Ahead of a planter row, a V-shaped frame carries a nose blade and swings up and down on two arms. Design the far arm, which has no height lock of its own.

Datum: pivot axis and the machine's middle plane.
- Pivot: fixed steel sleeve, 21.7 mm outside and 14 mm long, between a side plate whose inner face is 70 mm out and a washer 56 mm out. The arm must turn freely on it.
- Blade: 10 mm plate standing on the middle plane. The arm joins it for good along a line from (283 forward, 60 down) to (246 forward, 116 down).
- The arm must stay flat for the first 140 mm from the pivot.
- Load: about 400 N of rearward drag, with knocks from stalks and stones.

400 a year, used outdoors.

The arm starts 57 mm from the middle and must end at the blade's face, 5 mm from it. One bend does that: 12 mm mild steel plate, laser cut and folded 25.5° on the press brake. The inside radius is 20 mm, generous for this thickness, so the plate won't crack.

The bend line lies 150 mm from the pivot and leans 33°, so the flap runs forward and down to the blade's lower leg. The flap's end is cut parallel to the blade. It lies flat there and gives a weld line 67 mm long.

The 12 mm thickness leaves 1 mm of play on each side within the 14 mm sleeve, and the 22 mm hole gives 0.3 mm on its diameter. At least 10 mm of plate surrounds the hole. Two 13 mm holes go through the flap. The arm is powder coated after welding, with the pivot hole plugged: a coat of 0.08 mm a side would take 0.16 mm of its 0.3 mm clearance.

The model, in FreeCAD:

```python
"""Far swing arm.

In the result, the origin lies on the pivot axis at the arm's inner face, 57 mm from the machine's middle plane.
x runs rearward, y up and z toward the middle.
"""

import math
import FreeCAD as App
import Part
from FreeCAD import Vector

SIDE_Y = 70
SWING_T = 12
SWING_PLAY = 1
BLADE_T = 10
SLEEVE_HOLE = 22
BEND_AT, BEND_LEAN, BEND_W, BEND_ANGLE, BEND_R = (-173, -9), 33, 81, 25.5, 20
SCARF = 3  # ground off the flap's corner, so that it lies flat on the blade
SWING_Y = SIDE_Y - SWING_PLAY - SWING_T
FLAP_L = (SWING_Y - BEND_R * (1 - math.cos(math.radians(BEND_ANGLE))) - BLADE_T / 2 + SCARF) / math.sin(math.radians(BEND_ANGLE))
FLAP_HOLES, FLAP_HOLE_D = [(53, 33), (83, 26)], 13


def around(radius, angle, centre=(0, 0)):
    return centre[0] + radius * math.cos(math.radians(angle)), centre[1] + radius * math.sin(math.radians(angle))


def plate(corners, thickness, holes):
    """A polygon of corners (x, y) or, where rounded, (x, y, radius); holes: the centres for each diameter."""
    points = [Vector(c[0], c[1], 0) for c in corners]
    piece = Part.Face(Part.makePolygon(points + points[:1])).extrude(Vector(0, 0, thickness))
    for x, y, radius in (c for c in corners if len(c) > 2):
        corner = Vector(x, y, thickness / 2)
        edge = min(piece.Edges, key=lambda e: e.CenterOfMass.distanceToPoint(corner))
        piece = piece.makeFillet(radius, [edge])
    for d, centres in holes.items():
        for x, y in centres:
            piece = piece.cut(Part.makeCylinder(d / 2, thickness, Vector(x, y, 0)))
    return piece


BEND_END = around(BEND_W, BEND_LEAN - 90, BEND_AT)
SWING_TOP, SWING_HEEL = around(98, BEND_LEAN, BEND_AT), around(8.5, BEND_LEAN, BEND_END)
FAR_SWING_ARM = [BEND_AT, (*SWING_TOP, 60), (21, 19, 18), (21, -22, 20), (-122, -22, 14), (*SWING_HEEL, 14), BEND_END]
FLAP = [(0, 0), (42, 4, 60), (FLAP_L, -17), (FLAP_L, 50), (0, BEND_W)]  # along and across, from the end of the bend


def bend_plane():
    """At the start of a swing arm's bend: x toward the nose, y along the bend."""
    return App.Placement(Vector(*BEND_AT, 0), App.Rotation(Vector(0, 0, 1), 180 + BEND_LEAN))


def bent_flap():
    """The bend and the flap after it, in the frame of the bend's start."""
    axis_at, axis = Vector(0, 0, -BEND_R), Vector(0, 1, 0)
    section = Part.makePolygon([
        Vector(0, 0, 0),
        Vector(0, BEND_W, 0),
        Vector(0, BEND_W, SWING_T),
        Vector(0, 0, SWING_T),
        Vector(0, 0, 0),
    ])
    bend = Part.Face(section).revolve(axis_at, axis, BEND_ANGLE)
    flap = plate(FLAP, SWING_T, {FLAP_HOLE_D: FLAP_HOLES})
    return bend.fuse(flap.rotated(axis_at, axis, BEND_ANGLE))


def swing_arm(outline):
    """Its inner face lies on z = 0, and the flap bends down from it."""
    arm = plate(outline, SWING_T, {SLEEVE_HOLE: [(0, 0)]})
    flap = bent_flap()
    flap.Placement = bend_plane()
    scarf = Part.makeBox(1000, 1000, 100, Vector(-500, -500, BLADE_T / 2 - SWING_Y - 100))
    return arm.fuse(flap).cut(scarf).removeSplitter()


result = swing_arm(FAR_SWING_ARM).mirror(Vector(0, 0, 0), Vector(0, 0, 1))
Part.show(result)
```
